Joins shoulder and elbow of a 110 kg handling robot; 1,200 a year. Datum: the shoulder axis, x outward along it, z up the arm.

- Shoulder reducer: face at x = 70, pilot 120, twelve M16 on a 180 circle.
- Elbow reducer: axis at z = 870, face at x = 116, pilot 80, twelve M12 on a 124 circle.
- The turret fills x below 55, the elbow housing x below 92. Further out stand the heads of the shoulder reducer's case bolts, to x = 67 within 158 of the shoulder axis; the swivel motor, to x = 75, and a cheek of the swivel's stop, to x = 90, both beyond 215 from that axis; the motor's encoder plug, to x = 101, at the arm's rear edge as that lies back; the turret's two stop lugs, to x = 104, up to z = 204 as the arm meets them; and the elbow's stop lug, to x = 173, beyond 275 from the elbow axis.
- A cable band rolls round the elbow on a drum of bore 190, x 94.5 to 136, out to radius 212, and needs an arc to lie in, below and in front.
- Cables enter on the shoulder axis from outside and run up inside. They leave by three glands, M25, M20 and M16, on top at z = 982, and turn over into the band's end, which two M5 hold against x = 138 at z = 956, 190 and 220 ahead.
- Caps of 250 and 190 shut the hubs at x = 204, each with six M6, on circles of 232 and 172.
- Crush stops strike it: 90 kN at 182 from the shoulder, x = 82; 33 kN at 312 from the elbow axis, 29° below straight ahead, x = 144, and about 270 below that axis on the rear face.
- Swivel starts bend it sideways with 3,300 N m at z = 660.

Large hubs, a hollow beam and several stop faces suit one sand casting. Ductile iron is stiff and yields before it breaks when a stop is hit.

The beam is a box from x = 100 to 200 with walls of 11. Round the elbow its inner face steps back to x = 138 in an arc of 213, which is the band's track. Only 62 of thickness remain there, so the wall grows to 18. A box of 62 x 203 has about 122,000 mm³ against sideways bending: 3,300 N m gives 27 MPa; at the step itself I expect about 120, to be tested.

A web of 228 radius carries the arc on in front. A flange on it, 12 thick and 40 wide, takes the front stop, and a lug reaching in to x = 60 takes the shoulder's. Both hubs open outward, 212 and 152 wide, so the core is held there and the reducer bolts can be tightened. Both joint faces are milled in one set-up, which keeps the axes parallel.

The part in build123d (millimetres):

```python
"""Lower arm."""

import math
from functools import cache
from typing import NamedTuple
from build123d import *

LOWER_ARM = 870
STOCK = 3  # on the machined faces of castings
DRAFT = 1.5
PRINT = 30  # length of a core print
LEAD = 0.8  # lead-in of seats
REAM_SPARE = 0.5  # a blind hole is drilled so much deeper than it is reamed
PITCH = {3: 0.5, 4: 0.7, 5: 0.8, 6: 1, 8: 1.25, 10: 1.5, 12: 1.75, 16: 2, 20: 2.5}
EYES = {12: (30, 21), 16: (36, 27)}  # DIN 580 eye bolts and hoist rings, by thread: seat and length; they carry 340 and 700 kg
FINE = {6: 0.75, 10: 1, 16: 1.5, 20: 1.5, 25: 1.5, 50: 1.5}  # of plugs, fittings and glands
CLEARANCE = {3: 3.4, 4: 4.5, 5: 5.5, 6: 6.6, 8: 9, 10: 11, 12: 13.5, 16: 17.5, 20: 22}
COUNTERBORE = {3: 6.5, 4: 8, 5: 10, 6: 11, 8: 15, 10: 18, 12: 20, 16: 26, 20: 33}
ZERO_PIN = 4  # each joint has a hole on either side of it, which a two-pin gauge enters only at the joint's zero
WAYS = {"+X": (1, 0, 0), "-X": (-1, 0, 0), "+Y": (0, 1, 0), "-Y": (0, -1, 0), "+Z": (0, 0, 1), "-Z": (0, 0, -1)}


class Bevel(float):
    """Marks a corner of an outline as chamfered by so much; a plain number there is a radius."""


class Cut(NamedTuple):
    """A pattern of machined features. Each place lies on the finished face, with its z out of the metal."""
    kind: str  # drill, tap, ream, slot, sink, bore, face or flat
    places: list
    d: float = 0
    depth: float = 0
    over: float = 0  # how far above the face the tool clears the metal
    through: bool = False
    area: tuple = ()  # the outline of a flat or slot
    pitch: float = 0


def at(axis, x=0, y=0, z=0):
    """A place whose z points along that axis."""
    return Location(Plane((x, y, z), (0, 0, 1) if axis[1] == "Y" else (0, 1, 0), WAYS[axis]))


def evenly(count):
    return [(k + 0.5) * 360 / count for k in range(count)]


def clusters(*offsets):
    """Three groups of holes, one in each post of a reducer's carrier."""
    return [post + offset for post in (60, 180, 300) for offset in offsets]


def ring(place, circle, angles):
    return [place * Rot(0, 0, a) * Pos(circle / 2, 0) for a in angles]


def box_outline(x0, x1, y0, y1, r=0):
    return [(x0, y0, r), (x1, y0, r), (x1, y1, r), (x0, y1, r)]


def corner_points(points):
    """For each corner of an outline: where it begins, the middle of its arc (or None), and where it ends."""
    out = []
    for before, point, after in zip(points[-1:] + points[:-1], points, points[1:] + points[:1]):
        p, size = Vector(*point[:2]), point[2] if len(point) > 2 else 0
        u, v = (Vector(*before[:2]) - p).normalized(), (Vector(*after[:2]) - p).normalized()
        if not size or isinstance(size, Bevel):
            out.append((p + u * size, None, p + v * size))
            continue
        half = math.acos(u.dot(v)) / 2
        back = size / math.tan(half)
        out.append((p + u * back, p + (u + v).normalized() * (size / math.sin(half) - size), p + v * back))
    return out


def outline(points, plane=Plane.XY):
    """A sketch from corners (u, v), (u, v, radius) or (u, v, Bevel)."""
    corners, edges = corner_points(list(points)), []
    for (start, middle, end), (following, _, _) in zip(corners, corners[1:] + corners[:1]):
        if middle is not None:
            edges.append(Edge.make_three_point_arc(start, middle, end))
        elif (end - start).length > 1e-6:
            edges.append(Edge.make_line(start, end))
        if (following - end).length > 1e-6:
            edges.append(Edge.make_line(end, following))
    return plane.from_local_coords(Face(Wire(edges)))


def inset(points, wall):
    """The same outline one wall further in."""
    pairs = list(zip(points, points[1:] + points[:1]))
    turn = math.copysign(1, sum(a[0] * b[1] - b[0] * a[1] for a, b in pairs))
    normals = [Vector(a[1] - b[1], b[0] - a[0]).normalized() * turn for a, b in pairs]
    out = []
    for point, m, n in zip(points, normals[-1:] + normals[:-1], normals):
        step = (m + n) * (wall / (1 + m.dot(n)))
        radius = point[2] if len(point) > 2 else 0
        out.append((point[0] + step.X, point[1] + step.Y, radius and max(radius - wall * math.copysign(1, m.cross(n).Z * turn), 3)))
    return out


def turn(section, place=Location(), mode=Mode.ADD):
    """Revolves a half section (radius, height) about the z of that place."""
    plane = Plane(place)
    revolve(outline(section, Plane(plane.origin, plane.x_dir, -plane.y_dir)), Axis(plane.origin, plane.z_dir), mode=mode)


def tube(outside, inside, z0, z1, edge=0):
    """The half section of a ring, or of a disc."""
    edge = Bevel(edge)
    bore_edge = edge if inside else 0
    return [(inside / 2, z0, bore_edge), (outside / 2, z0, edge), (outside / 2, z1, edge), (inside / 2, z1, bore_edge)]


def drafted(points, plane, height, edge=0, draft=DRAFT):
    """A prism that narrows from its parting plane, with its far edge rounded."""
    way = plane.z_dir * math.copysign(1, height)
    face = outline(points, plane)
    with BuildPart(mode=Mode.PRIVATE) as prism:
        extrude(face if face.normal_at().dot(way) > 0 else -face, abs(height), taper=draft)
        if edge:
            fillet(prism.faces().sort_by(Axis((0, 0, 0), way))[-1].edges(), edge)
    return prism.part


def across_x(x):
    return Plane((x, 0, 0), (0, 1, 0), (1, 0, 0))  # sketches in (y, z)


def across_y(y):
    return Plane((0, y, 0), (1, 0, 0), (0, -1, 0))  # sketches in (x, z)


def drilled(places, d, depth, over=STOCK):
    return Cut("drill", places, d, depth, over, True)


def tapped(places, size, depth, over=0, through=False):
    return Cut("tap", places, size, depth, over, through, pitch=PITCH[size])


def ported(places, size, wall):
    """Fine threads through a wall, for plugs and fittings."""
    return Cut("tap", places, size, wall, 0, True, pitch=FINE[size])


def reamed(places, d, depth, over=0, through=False):
    return Cut("ream", places, d, depth, over, through)


def zero_holes(*places):
    return reamed(places, ZERO_PIN, 6, STOCK)


def sunk(places, size, over):
    """Counterbores or spot faces for the heads of screws of that size."""
    return Cut("sink", places, COUNTERBORE[size], 0, over)


def bored(place, d, depth, through=False):
    return Cut("bore", [place], d, depth, 0, through)


def faced(place, d, over=2 * STOCK):
    return Cut("face", [place], d, 0, over)


def flat(place, area, over=2 * STOCK):
    return Cut("flat", [place], over=over, area=tuple(area))


def cut_section(cut):
    """The half section of what a round cut takes away. Blind holes end in the drill's point."""
    r, point = cut.d / 2, 0.18 * cut.d
    if cut.kind == "bore":
        return [(0, 0), (r + LEAD, 0), (r, -LEAD), (r, -cut.depth), (0, -cut.depth)]
    if cut.through or cut.kind in ("sink", "face"):
        return tube(cut.d, 0, -cut.depth, cut.over)
    core, spare = (r - cut.pitch / 2, 2 * cut.pitch) if cut.kind == "tap" else (r - 0.1, REAM_SPARE)
    return [(0, cut.over), (r, cut.over), (r, -cut.depth), (core, -cut.depth), (core, -cut.depth - spare), (0, -cut.depth - spare - point)]


def machine(cuts):
    """Takes these faces, seats and holes out of the part that is being built."""
    for cut in cuts:
        if cut.area:
            tool = Solid.extrude(outline(cut.area), (0, 0, cut.over if cut.kind == "flat" else -cut.depth))
        else:
            tool = Solid.revolve(outline(cut_section(cut), Plane.XZ), 360, Axis.Z)
        with Locations(*cut.places):
            add(tool, mode=Mode.SUBTRACT)


class Reducer(NamedTuple):
    """A cycloidal reducer: z = 0 is the seat of its case, whose spigot points to -z."""
    name: str
    flange: float
    flange_t: float
    body: float
    spigot: float
    top: float  # the carrier's upper face
    circle: float
    screws: int
    screw: int
    carrier: float
    out_circle: float
    out_angles: list
    out_screw: int
    out_pilot: float
    held: str  # the next link is "tapped" into the carrier, or bolted through it from "below" or "above"
    out_depth: float  # of those threads, or of the counterbores
    cranks: int
    input: float
    bore: float
    ratio: int
    rated: float  # N m
    kg: float
    input_kg: float


SHOULDER_GEAR = Reducer("two-stage cycloidal reducer 325, 4,900 N m, 193:1", 325, 30, 272, 63, 45, 298, 16, 12, 236, 180, clusters(-27, -9, 9, 27), 16, 120, "tapped", 28, 3, 56, 30, 193, 4900, 50, 0.9)
ELBOW_GEAR = Reducer("two-stage cycloidal reducer 238, 1,960 N m, 185:1", 238, 22, 196, 48, 54, 217, 12, 10, 168, 124, evenly(12), 12, 80, "tapped", 23, 3, 44, 26, 185, 1960, 23, 0.45)
OUT_PILOT_H = 5
SHOULDER_SEAT_X = 25
STOP_R = 182
BUFFER_H = 50
ARM_LUG = (24, 161, 224, 60)
ARM_ROWS = [(0, -138, 138), (120, -126, 149), (240, -113, 153), (380, -106, 145), (520, -104, 124), (660, -103, 104), (770, -103, 97), (LOWER_ARM, -103, 100)]  # height, rear, front
ARM_IN, ARM_PARTING, ARM_OUT, ARM_WALL = 100, 150, 200, 11
ARM_HEAD_WALL, ARM_HEAD_FROM = 18, 660  # where the arm steps back under the elbow its wall is thicker, from this height on
ARM_CHAMFERS = (40, 20, 18)  # inner rear, inner front, outer
RELIEF_X, RELIEF_FROM = 120, 222  # round the shoulder the inner face steps back, up to this height, and clears the turret's stop lugs
LOOP_X, LOOP_R = 138, 213  # at the elbow it steps back further, and in an arc, for the harness's rolling loop
GUIDE_R, GUIDE_TOP = 228, 100  # a web with a rim carries that arc on in front
SHOULDER_FACE_X, ELBOW_SEAT_X = SHOULDER_SEAT_X + SHOULDER_GEAR.top, 62
ELBOW_FACE_X = ELBOW_SEAT_X + ELBOW_GEAR.top
CAP_X = 204
CAP_SCREWS = evenly(6)
ARM_PADS, ARM_PAD = [(44, 402), (14, 618)], (44, 70, 3)
ARM_THREADS = [(-134, 60), (-123, 157)]  # in the rear face, for a harness clip
ARM_RIB = (136, 172, 212, 108)  # from the stop's lug to the front edge: its end, from and to in height, and its face
GLAND_PAD = (-10, 120, 112, 191)
GLAND_X = 169
ARM_EYE_Y = 104  # a thread in that pad takes the hoist ring that carries the lower arm
ARM_CLEAT, ARM_CLEAT_SCREWS = (184, 226, 74, 122), (190, 220)  # on the web: from and to ahead, from and to in height
ARM_EARTH_Z = -45  # inside the shoulder hub


class Strand(NamedTuple):
    """One of the three lines that run on to the elbow, where they plug into a flat band."""
    d: float
    band_x: float
    gland_y: float
    gland: int


POWER, SIGNALS, AIR = STRANDS = Strand(16, 125, 14, 25), Strand(12, 110, 46, 20), Strand(8, 99, 74, 16)


class Hub(NamedTuple):
    z: float
    r: float
    boss_r: float
    face: float
    floor: float
    relief: float
    opening: float
    cap: float
    cap_circle: float
    gear: Reducer


SHOULDER_HUB = Hub(0, 145, 132, SHOULDER_FACE_X, 100, RELIEF_X, 212, 250, 232, SHOULDER_GEAR)
ELBOW_HUB = Hub(LOWER_ARM, 108, 86, ELBOW_FACE_X, 141, LOOP_X, 152, 190, 172, ELBOW_GEAR)
HOUSING_X = 92
ELBOW_RANGE, OVERTRAVEL = (-80, 170), 1  # against the lower arm
FRONT_BUFFER = (144, 308)
ELBOW_LUG_ANGLES = (61, 78)
HORN_R, HORN_T, HORN_W, HORN_FILLET = (190, 330), 12, 40, 4  # the flange that the front buffer lands on
HORN_KNEE, HORN_FOOT = (290, -125), (160, -180)  # the lower edge of the web under that flange, along it and across


def arm_section(rear, front):
    """Flat faces and chamfered corners, widest on the parting."""
    a, b, c = ARM_CHAMFERS
    return [(ARM_IN, rear + a, 14), (ARM_IN + a, rear + 0.4, 14), (ARM_PARTING, rear), (ARM_OUT - c, rear + 0.8, 14), (ARM_OUT, rear + c, 14),
            (ARM_OUT, front - c, 14), (ARM_OUT - c, front - 0.8, 14), (ARM_PARTING, front), (ARM_IN + b, front - 0.8, 14), (ARM_IN, front - b, 14)]


ARM_HEAD = at("+X", z=LOWER_ARM)
ELBOW_LUG_DRAFT = math.tan(math.radians(DRAFT)) * (FRONT_BUFFER[0] - HOUSING_X)  # so far the front buffer's seat lies behind the root of the elbow's lug
HORN = ARM_HEAD * Rot(0, 0, ELBOW_LUG_ANGLES[0] + ELBOW_RANGE[0] - OVERTRAVEL) * Pos(0, 0, ARM_PARTING)  # on the parting, with its x along that lug's front face as the buffer lands
HORN_FACE = ELBOW_LUG_DRAFT - BUFFER_H


def loop_section(wall=0):
    """The room that the harness rolls in."""
    return [(0, ARM_IN - 10), (LOOP_R + 1.3 + wall, ARM_IN - 10), (LOOP_R + wall, LOOP_X + wall, 4), (0, LOOP_X + wall)]


def arm_beam(wall=0, head_wall=0):
    """The lofted beam, or its hollow, stepped back round the two joints."""
    with BuildPart() as beam:
        loft([outline(inset(arm_section(rear, front), wall if z < ARM_HEAD_FROM else head_wall), Plane.XY.offset(z)) for z, rear, front in ARM_ROWS])
        x, edge = RELIEF_X + wall, RELIEF_FROM + wall
        extrude(outline([(ARM_IN - 10, -20), (x, -20), (x, edge, 5), (ARM_IN - 10, edge + 3)], across_y(0)), 200, both=True, mode=Mode.SUBTRACT)
        turn(loop_section(head_wall), ARM_HEAD, Mode.SUBTRACT)
    return beam.part


def horn():
    """For the elbow's front buffer: a flange, and under it a web that runs on to the beam."""
    (root, tip), under, web = HORN_R, HORN_FACE - HORN_T, LOOP_X - ARM_PARTING
    with BuildPart() as part:
        add(drafted([(HORN_FOOT[0], under + 2), (tip - 2, under + 2), (*HORN_KNEE, 30), HORN_FOOT], Plane.XY, web))
        add([drafted(box_outline(root, tip, under, HORN_FACE, 3), Plane.XY, FRONT_BUFFER[0] + side * HORN_W / 2 - ARM_PARTING, 2) for side in (-1, 1)])
        for face, way in ((0, 1), (web, -1)):  # fillets between the two
            corner = [(under + 1, face - way), (under + 1, face + way * HORN_FILLET), (under - HORN_FILLET, face + way * HORN_FILLET), (under - HORN_FILLET, face - way)]
            with BuildSketch(across_x(root + 3)):
                add(outline(corner))
                with Locations(corner[2]):
                    Circle(HORN_FILLET, mode=Mode.SUBTRACT)
            extrude(amount=tip - root - 12, dir=(1, 0, 0))
    return part.part


@cache
def lower_arm_body():
    with BuildPart() as body:
        for r, top, start, end in ((GUIDE_R, GUIDE_TOP, ARM_PARTING, LOOP_X), (GUIDE_R - 2, 4, LOOP_X + 2, ARM_IN + 1)):  # the web, and its rim
            add(Pos(0, 0, LOWER_ARM) * drafted([(-10, -r), (r, -r, r - 1), (r, top, 4), (-10, top)], across_x(start), end - start))
        add(HORN * horn())
        turn(loop_section(), ARM_HEAD, Mode.SUBTRACT)
        add(arm_beam())
        for hub in (SHOULDER_HUB, ELBOW_HUB):
            turn([(0, hub.face - STOCK), (hub.boss_r, hub.face - STOCK, 2), (hub.boss_r + 2, hub.relief + 2, 2), (hub.r - 1, hub.relief + 2, 6), (hub.r, ARM_PARTING), (hub.r - 1, 180, 20),
                  (hub.cap / 2 + 2, CAP_X + STOCK, 3), (0, CAP_X + STOCK)], at("+X", z=hub.z))
            turn([(0, -2), (hub.gear.out_pilot / 2 - 2.5, -2), (hub.gear.out_pilot / 2 - 3.5, OUT_PILOT_H + 9, 3), (0, OUT_PILOT_H + 9)], at("+X", hub.face - STOCK, 0, hub.z), Mode.SUBTRACT)
        w, h, proud = ARM_PAD
        for y, z in ARM_PADS:
            add(drafted(box_outline(y - w / 2, y + w / 2, z - h / 2, z + h / 2, 6), across_x(ARM_IN + 1), -proud - 1, 1, 10))
        half, inner, outer, end = ARM_LUG
        add(drafted(box_outline(-half - 1, half + 1, inner - 1.5, outer + 3, 5), across_x(RELIEF_X + 1), end - RELIEF_X - 1, 3))
        ahead, low, high, face = ARM_RIB
        add(drafted(box_outline(0, ahead, low, high, 8), across_x(RELIEF_X + 1), face - RELIEF_X - 1, 4, 5))
        rear, front, top, face = GLAND_PAD
        add(drafted(box_outline(rear, front, LOWER_ARM + 30, LOWER_ARM + top + STOCK, 4), across_x(ARM_PARTING), face - ARM_PARTING, 2))
    return body.part


@cache
def lower_arm_core():
    with BuildPart() as core:
        add(arm_beam(ARM_WALL, ARM_HEAD_WALL))
        for hub in (SHOULDER_HUB, ELBOW_HUB):
            mouth, wide = hub.opening / 2, hub.r - 13
            step = hub.relief + 14
            turn([(0, hub.face), (mouth + 5, hub.face), (mouth + 3, hub.floor + 2, 2), (0, hub.floor + 2)], at("+X", z=hub.z), Mode.SUBTRACT)  # the flange under the bolts' heads
            turn([(0, hub.floor + 2), (mouth, hub.floor + 2, 2), (mouth + 1, step), (wide, step, 6), (wide - 1, 178, 6), (wide - 10, CAP_X - 16, 3), (mouth, CAP_X - 16), (mouth, CAP_X + STOCK),
                  (mouth - 1, CAP_X + PRINT), (0, CAP_X + PRINT)], at("+X", z=hub.z))
        extrude(outline(box_outline(GLAND_PAD[0] + 10, AIR.gland_y + 10, LOWER_ARM + 20, LOWER_ARM + GLAND_PAD[2] - 12, 4), across_x(GLAND_X)), 13.5, both=True)
        add(drafted(box_outline(-130, ARM_LUG[0] + 10, STOP_R - 6, RELIEF_FROM - 7, 6), across_x(RELIEF_X), 30, 4, 5), mode=Mode.SUBTRACT)  # a rib takes the stop's load to the rear wall
    return core.part


GLAND_SEATS = [at("+Z", GLAND_X, strand.gland_y, LOWER_ARM + GLAND_PAD[2]) for strand in STRANDS]
ARM_CLEAT_Z, ARM_EARTH_POINT = LOWER_ARM + ARM_CLEAT[2] + 12, at("+X", SHOULDER_HUB.floor + 2, 0, ARM_EARTH_Z)
ARM_CLEAT_HOLES = [at("+X", ARM_PARTING, y, ARM_CLEAT_Z) for y in ARM_CLEAT_SCREWS]
GLAND_FACE = flat(at("+X", ARM_PARTING - 1, 0, LOWER_ARM), box_outline(GLAND_PAD[0] - 12, GLAND_PAD[1] + 12, GLAND_PAD[2], GLAND_PAD[2] + 24, 10), GLAND_PAD[3] - ARM_PARTING + 2)
ARM_PLUGS = [at("+X", hub.floor + 2, 0, hub.z) for hub in (SHOULDER_HUB, ELBOW_HUB)]
ARM_CUTS = [
    *(cut for hub in (SHOULDER_HUB, ELBOW_HUB) for cut in (
        faced(at("-X", hub.face, 0, hub.z), 2 * hub.boss_r + 6),
        bored(at("-X", hub.face, 0, hub.z), hub.gear.out_pilot, OUT_PILOT_H + 1),
        drilled(ring(at("-X", hub.face, 0, hub.z), hub.gear.out_circle, hub.gear.out_angles), CLEARANCE[hub.gear.out_screw], hub.floor - hub.face),
        faced(at("+X", CAP_X, 0, hub.z), hub.cap + 14),
        sunk(ring(at("+X", hub.floor, 0, hub.z), hub.gear.out_circle, hub.gear.out_angles), hub.gear.out_screw, 4),
        tapped(ring(at("+X", CAP_X, 0, hub.z), hub.cap_circle, CAP_SCREWS), 6, 11))),
    ported(ARM_PLUGS, 10, 22),
    GLAND_FACE,
    *(ported([seat], strand.gland, 14) for seat, strand in zip(GLAND_SEATS, STRANDS)),
    tapped([at("+Z", GLAND_X, ARM_EYE_Y, LOWER_ARM + GLAND_PAD[2])], 12, EYES[12][1] + 3),
    drilled(ARM_CLEAT_HOLES, CLEARANCE[5], ARM_PARTING - LOOP_X),
    tapped([ARM_EARTH_POINT], 6, 11),
    zero_holes(at("+Y", ARM_PARTING + 8, SHOULDER_HUB.r), at("-Y", ARM_PARTING + 8, -ELBOW_HUB.r, LOWER_ARM)),
    tapped([at("-Y", ARM_PARTING, y, z) for y, z in ARM_THREADS], 6, 7, STOCK),
    tapped([at("-X", ARM_IN - ARM_PAD[2], y, z + s * 20) for y, z in ARM_PADS for s in (-1, 1)], 6, 8)]

with BuildPart() as arm:
    add(lower_arm_body())
    add(lower_arm_core(), mode=Mode.SUBTRACT)
    machine(ARM_CUTS)

result = arm.part
```
